Right-hand frame side of a 7 kg (loaded) tracked robot; 100 a year.

- Datum: y rearward from the middle road wheel, z up from the ground, depth inward from the plate's outer face.
- Gearmotor inside: shaft at (-28, 81), 12 mm boss, M3 holes on a 31 mm circle centred 7 mm behind the shaft.
- M4 wheel axles at (-110, 62.5), (-60, 29.2), (0, 29.2) and (60, 29.2). The rear one, at z = 29.2, must slide from y = 120 to 134. It is screwed into the end of a 10 mm hexagonal aluminium bar, which runs inside the frame to the left plate's rear axle and slides with both.
- Cross member: M3 screws at (36, 41.5) and (88, 41.5).
- Deck: underside at z = 109, M4 screws from above at y = -49, 49 and 78, depth 11.
- An M3 nut hangs under the deck at y = -66.3, depth 16.7.
- Nothing below z = 15.
- Wheel loads, 31 mm outboard: 35 N up on a road wheel, 81 N rearward on the front one when the track pulls hardest in reverse, 87 N forward on the rear one when it pulls hardest ahead. Motor torque 0.78 N m.
- Dry soil, knocks.

Everything bolts to one upright face except the deck, so the plate is a flat web with its top edge turned inward. I use 2 mm aluminium 5052-H32, laser-cut, bent and anodised. The front wheel's 81 N at 31 mm is 2,510 N mm. On the nose's weakest section, 33 mm of metal, that is 2,510 / (33 x 2² / 6) = 114 MPa, against a yield of 193. The tail couldn't bear the rear wheel alone: at the slot's far end it has 18 mm of metal, and 87 x 31 / (18 x 2² / 6) = 225 MPa. The bar between the rear axles takes that bending, so the robot mustn't be driven without it.

Two flanges, 18 mm wide, reach under the deck. Two millimetres hold under three M4 threads, so the flanges have 5.4 mm holes for clinch nuts. The front flange's corner is cut off at a slant to pass the nut there.

The motor's boss sits in a 12.2 mm hole, which centres it. The rear axle has a 4.5 mm slot with 14 mm of travel. The belly edge lies at z = 20. The plate also has a fourth flange hole, a spare motor seat at the nose, six slanted slots and a spare hole.

The model, in CadQuery:

```python
"""Right side plate. Its outer face lies on z = 0, and the flanges point inward along +z."""

import math
import cadquery as cq

SHEET, BEND_R = 2, 2
BEND_OUT = BEND_R + SHEET
M3_CLEAR = 3.4
M4_CLEAR = 4.5
CLINCH = {3: (4.2, 6.3, 1.5), 4: (5.4, 7.9, 2)}  # self-clinching nuts: shank and hole, body, height
KNUCKLE_R = 1.9
RIB_DEPTH = 3.8
WHEEL_D = 47
AXLE_Z = RIB_DEPTH + KNUCKLE_R + WHEEL_D / 2
ROAD_WHEELS_Y, IDLER = (-60, 0, 60), (-110, 62.5)
TENSION_SLOT = (120, 134)  # a new track is taut at 125: 10 mm of slack to close it, and two links' length for wear
SPROCKET = (-28, 81)
BOSS_D = 12
MOTOR_OFFSET = 7
MOTOR_CIRCLE = 15.5
SIDE_X, SIDE_TOP = 72, 109
SIDE_BEND_Z = SIDE_TOP - BEND_OUT
FLANGES, FLANGE_WIDTH, FLANGE_MITRE, NOTCH_Z = [(-70, -10), (31, 87)], 18, (12, 9), 103.5
NOSE_Y, BELLY_Z, TAIL_END = -121, 20, 146
SIDE_OUTLINE = [(FLANGES[0][0], SIDE_BEND_Z, 0), (FLANGES[0][0], 102, 1), (NOSE_Y, 98, 22), (NOSE_Y, 57, 10),
                (-68, BELLY_Z, 15), (TAIL_END, BELLY_Z, 5), (TAIL_END, 39, 6), (FLANGES[1][1], 56, 15),
                (FLANGES[1][1], SIDE_BEND_Z, 0), (FLANGES[1][0], SIDE_BEND_Z, 0), (FLANGES[1][0], NOTCH_Z, 1),
                (FLANGES[0][1], NOTCH_Z, 1), (FLANGES[0][1], SIDE_BEND_Z, 0)]
NOSE_SEAT = (-106, 79)  # spare seat for the gearmotor
NOSE_HOLES, NOSE_HOLE = 19, 3
SLANT_SLOTS, SLANT_PITCH, SLANT_LENGTH, SPARE_HOLE = [(y - 4, 52) for y in ROAD_WHEELS_Y[:2]], 11, 8, (-37, 42)
DECK_SCREW_X, DECK_SCREWS_Y = 61, (-49, -25, 49, 78)
TRAY_Y = 62
TRAY_SCREWS_Y, TRAY_SCREW_Z = (TRAY_Y - 26, TRAY_Y + 26), 41.5

WHEEL_CENTRES = [IDLER, *((y, AXLE_Z) for y in ROAD_WHEELS_Y)]


def rounded_polygon(corners):
    """A sketch through (x, y, radius) corners."""
    points = [c[:2] for c in corners]
    sketch = cq.Sketch().polygon([*points, points[0]])
    for x, y, r in corners:
        if r:
            sketch = sketch.vertices(cq.selectors.NearestToPointSelector((x, y, 0))).fillet(r).reset()
    return sketch


MOTOR_HOLES = [(MOTOR_OFFSET + MOTOR_CIRCLE * math.cos(math.radians(30 + 60 * k)),
                MOTOR_CIRCLE * math.sin(math.radians(30 + 60 * k))) for k in range(6)]  # from the shaft


def side_web():
    """The upright part of a side plate, in the robot's y and z."""
    seats = [SPROCKET, NOSE_SEAT]
    motor_holes = [(x + dx, y + dy) for x, y in seats for dx, dy in MOTOR_HOLES]
    nose_holes = [(NOSE_SEAT[0], NOSE_SEAT[1] + side * NOSE_HOLES / 2) for side in (-1, 1)]
    slant_slots = [(x + k * SLANT_PITCH, y) for x, y in SLANT_SLOTS for k in (-1, 0, 1)]
    tray_holes = [(y, TRAY_SCREW_Z) for y in TRAY_SCREWS_Y]
    return (
        cq.Workplane("XY")
        .placeSketch(rounded_polygon(SIDE_OUTLINE))
        .extrude(SHEET)
        .pushPoints(WHEEL_CENTRES)
        .circle(M4_CLEAR / 2)
        .cutBlind(SHEET)
        .pushPoints([(sum(TENSION_SLOT) / 2, AXLE_Z)])
        .slot2D(TENSION_SLOT[1] - TENSION_SLOT[0] + M4_CLEAR, M4_CLEAR)
        .cutBlind(SHEET)
        .pushPoints(seats)
        .circle(BOSS_D / 2 + 0.1)
        .cutBlind(SHEET)
        .pushPoints(nose_holes)
        .circle(NOSE_HOLE / 2)
        .cutBlind(SHEET)
        .pushPoints(slant_slots)
        .slot2D(SLANT_LENGTH + M3_CLEAR, M3_CLEAR, -45)
        .cutBlind(SHEET)
        .pushPoints([*motor_holes, SPARE_HOLE, *tray_holes])
        .circle(M3_CLEAR / 2)
        .cutBlind(SHEET)
    )


def side_bend(front, rear):
    """The bend between the web and a flange."""
    c = math.sqrt(0.5)
    return (
        cq.Workplane("YZ", origin=(front, SIDE_BEND_Z, 0))
        .moveTo(0, 0)
        .threePointArc((BEND_OUT * c, BEND_OUT - BEND_OUT * c), (BEND_OUT, BEND_OUT))
        .lineTo(BEND_R, BEND_OUT)
        .threePointArc((BEND_R * c, BEND_OUT - BEND_R * c), (0, SHEET))
        .close()
        .extrude(rear - front)
    )


def side_flanges():
    """The two top flanges of a side plate: x along the robot, y from the end of the bend."""
    (a, b), (c, d), width = *FLANGES, FLANGE_WIDTH - BEND_OUT
    front = rounded_polygon([(a, 0, 0), (b, 0, 0), (b, width, 2), (a + FLANGE_MITRE[0], width, 2), (a, width - FLANGE_MITRE[1], 2)])
    rear = rounded_polygon([(c, 0, 0), (d, 0, 0), (d, width, 2), (c, width, 2)])
    return (
        cq.Workplane("XZ", origin=(0, SIDE_TOP, BEND_OUT))
        .placeSketch(front, rear)
        .extrude(SHEET)
        .pushPoints([(y, SIDE_X - BEND_OUT - DECK_SCREW_X) for y in DECK_SCREWS_Y])
        .circle(CLINCH[4][0] / 2)
        .cutBlind(SHEET)
    )


plate = side_web()
for front, rear in FLANGES:
    plate = plate.union(side_bend(front, rear))
plate = plate.union(side_flanges())

result = plate
```
